This cover closes the rear of a medical cart over its batteries and supply. Datum: the column's axis and the floor; x forward.

- Rear frame: back face at x −228, y ±102, top at z 520, M4 threads at y ±94, z 256 and 366.
- Sockets and earth pins on that face, within y ±84 and up to z 360, stay reachable.
- The handle post, 70 mm wide, has its front face at x −246. Bosses 16 mm across tie it to the frame at y ±18, z 285 and 460.
- Base cover below, top at z 237, falling from x −165 on to z 229 at x −127. Front cover ahead, edge at x −127, with a top that slopes 14° and an ear that reaches back to x −151, 1 mm above this cover's top.
- A 6 mm lead rises through the top at x −175, y 80. A pad of 84 x 206 x 8 mm is glued on there, centred at x −199.
- For battery changes the cart's head is raised and the front cover slid up the column. Then this cover lifts straight up, with handle, plugs and lead in place.
- Painted look, wiped daily; 150 a year.

Lifting off past fixed handle and plugs decides the shape: every opening must run out at an edge.

The back has a window of y ±85 up to z 403, open downward, which bares the sockets. From it a slot of y ±28 climbs to z 470 and clears the upper bosses by 2 mm. The post hides that slot. The lead has a slot 14 mm wide that runs out at the front edge.

The lower back wall is set in, so that its inner face lies on the frame at x −228, and four M4 screws hold it there. Higher up the wall steps out to x −246 and meets the post.

It is moulded in ABS with 4 mm walls and 1° of draft, and a slide forms the open underside. The screw holes are drilled afterwards. Gaps of 0.5 mm or more part it from the covers below and ahead, and its top follows the front cover's 14° slope. Ahead of x −165 the base cover falls away, and side walls that ended level would leave 8 mm open under them at the front edge. So their lower edges follow its curve down, 0.5 mm above it. A mould is dear for 150 a year, but the matching seams call for one.

The model, in CadQuery:

```python
"""Rear housing."""

import math
import cadquery as cq

CLEAR = {3: 3.4, 4: 4.5, 5: 5.5, 6: 6.6, 8: 9}
DECK_LOW, DECK_T = 128, 25  # thickness
DECK_TOP = DECK_LOW + DECK_T
FRAME_X = -228
STANDOFF = 80
CART_WALL = 4
CART_ROUND = CART_WALL / 2
DRAFT = 1
SEAM = 0.5  # gap between two covers
SLOPE = 14  # the cart's top rises toward the nose
REAR_TOP = 593
CART_SEAM = -127
HOUSING_BACK, HOUSING_HALF, HOUSING_RISE, RECESS_X, RECESS_TOP = -246, 129, 1.2, FRAME_X - CART_WALL, 386
WINDOW_HALF, WINDOW_TOP, BOSS_SLOT = 85, 403, (28, 470)  # open downward, so that the housing lifts off past the handle's bosses
WINDOW_ROUND = 8
HOUSING_SCREWS = [(y, z) for y in (-94, 94) for z in (256, 366)]
BASE_TOP = DECK_TOP + STANDOFF + CART_WALL
BASE_CREST = [(-165, BASE_TOP), (-120, 226), (-70, 202), (0, 182), (90, 166), (140, 151), (190, 123)]  # the base cover's top, seen from the side
TOP_PAD = (84, 206, 8)
TOP_PAD_X = -199
LEAD_Y = 80
LEAD_X = (-175, -189)
LEAD_WAY = 12  # it is laid in open slots, with its plugs on


def polar(radius, angle, centre=(0, 0)):
    return (centre[0] + radius * math.cos(math.radians(angle)), centre[1] + radius * math.sin(math.radians(angle)))


def lean(height, angle=DRAFT):
    return height * math.tan(math.radians(angle))


def pear(workplane, large, small, distance):
    """Two circles and their tangents: the large one at the origin, the small one toward -x."""
    slant = math.degrees(math.asin((large - small) / distance))
    hub, tip = polar(large, 90 + slant), polar(small, 90 + slant, (-distance, 0))
    return (
        workplane.moveTo(*over(hub))
        .threePointArc((large, 0), hub)
        .lineTo(*tip)
        .threePointArc((-distance - small, 0), over(tip))
        .close()
    )


def over(point):
    """Mirrors a point about the x axis."""
    return (point[0], -point[1])


def sloped(height):
    """The cart's sloping plane that crosses the column's axis at this height."""
    c, s = math.cos(math.radians(SLOPE)), math.sin(math.radians(SLOPE))
    return cq.Plane(origin=(0, 0, height), xDir=(c, 0, s), normal=(-s, 0, c))


def under_sides():
    """All that lies under the side walls: their lower edges follow the base cover's crest a seam higher, and behind it rise toward the recess."""
    crest = [(x, z + SEAM) for x, z in BASE_CREST]
    beyond = 2 * RECESS_X - crest[0][0]  # twice as far back as the recess, and so twice the rise
    return (
        cq.Workplane("XZ", origin=(0, 200, 0))
        .moveTo(*crest[0])
        .spline(crest[1:], tangents=[(1, 0), (1, -0.65)], includeCurrent=True)
        .lineTo(crest[-1][0], 0)
        .lineTo(beyond, 0)
        .lineTo(beyond, crest[0][1] + 2 * HOUSING_RISE)
        .close()
        .extrude(400)
    )


def housing_skin(wall=0):
    front, back, recess, low = CART_SEAM - SEAM, HOUSING_BACK + wall, RECESS_X + wall, BASE_TOP + SEAM
    half = HOUSING_HALF - wall
    corners = [(front + 30, half + 1), (back - 6, half - 4), (back - 6, 4 - half), (front + 30, -1 - half)]
    plan = cq.Sketch().polygon([*corners, corners[0]]).vertices("<X").fillet(22 - wall).reset()
    above = cq.Workplane(sloped(REAR_TOP)).workplane(offset=-wall).rect(1000, 1000).extrude(200)

    recess_top, back_low = RECESS_TOP + wall / 2, RECESS_TOP + 14 + wall / 2
    side = (
        cq.Workplane("XZ", origin=(0, 200, 0))
        .polyline([(front, low - 9 - wall), (recess, low - wall), (recess, recess_top), (back, back_low), (back, 600), (front, 600)])
        .close()
        .extrude(400)
        .edges(cq.selectors.NearestToPointSelector((recess, 0, recess_top)))
        .fillet(CART_ROUND + wall)
        .edges(cq.selectors.NearestToPointSelector((back, 0, back_low)))
        .fillet(8 - wall)
    )

    return (
        cq.Workplane("XY", origin=(0, 0, low - 10))
        .placeSketch(plan)
        .extrude(360, taper=DRAFT)
        .cut(above)
        .faces(">Z")
        .edges("not >X")
        .fillet(7 - wall)
        .intersect(side)
        .faces("<X")
        .edges(">Z")
        .fillet(CART_ROUND + CART_WALL - wall)  # it runs on down both rear corners
    )


def window_outline(x, grow=0):
    """The window's outline at x, grown to all sides."""
    (slot, slot_top), r = BOSS_SLOT, WINDOW_ROUND
    return (
        cq.Workplane("YZ", origin=(x, 0, 0))
        .moveTo(-WINDOW_HALF - grow, BASE_TOP - 10)
        .lineTo(-WINDOW_HALF - grow, WINDOW_TOP - r)
        .tangentArcPoint((r - WINDOW_HALF, WINDOW_TOP + grow), relative=False)
        .lineTo(-slot - r, WINDOW_TOP + grow)
        .tangentArcPoint((-slot - grow, WINDOW_TOP + r), relative=False)
        .lineTo(-slot - grow, slot_top - r)
        .tangentArcPoint((r - slot, slot_top + grow), relative=False)
        .lineTo(slot - r, slot_top + grow)
        .tangentArcPoint((slot + grow, slot_top - r), relative=False)
        .lineTo(slot + grow, WINDOW_TOP + r)
        .tangentArcPoint((slot + r, WINDOW_TOP + grow), relative=False)
        .lineTo(WINDOW_HALF - r, WINDOW_TOP + grow)
        .tangentArcPoint((WINDOW_HALF + grow, WINDOW_TOP - r), relative=False)
        .lineTo(WINDOW_HALF + grow, BASE_TOP - 10)
        .close()
        .val()
    )


window_depth = FRAME_X - HOUSING_BACK + 2
window = cq.Solid.makeLoft(
    [window_outline(HOUSING_BACK - 1), window_outline(HOUSING_BACK - 1 + window_depth, lean(window_depth))],
    True,
)

TOP_PAD_AT = TOP_PAD_X / math.cos(math.radians(SLOPE))  # along the slope
LEAD_ON_PAD = (LEAD_X[0] - TOP_PAD_X + 2, LEAD_Y)
lead_width = LEAD_WAY + 2
lead_slot = pear(
    cq.Workplane(sloped(REAR_TOP))
    .workplane(offset=-(CART_WALL + 1))
    .center(TOP_PAD_AT + LEAD_ON_PAD[0] + TOP_PAD[0], LEAD_ON_PAD[1]),
    lead_width / 2 + lean(TOP_PAD[0]),
    lead_width / 2,
    TOP_PAD[0],
).extrude(2 * (CART_WALL + 1))

screw_holes = (
    cq.Workplane("YZ", origin=(RECESS_X, 0, 0))
    .pushPoints(HOUSING_SCREWS)
    .circle(CLEAR[4] / 2)
    .extrude(CART_WALL)
)

housing = (
    housing_skin()
    .cut(housing_skin(CART_WALL))
    .cut(under_sides())  # the skins reach lower, and are trimmed to the seam here
    .cut(cq.Workplane(obj=window))
    .cut(lead_slot)  # under the pad and the front cover's ear
    .cut(screw_holes)
)

result = housing
```
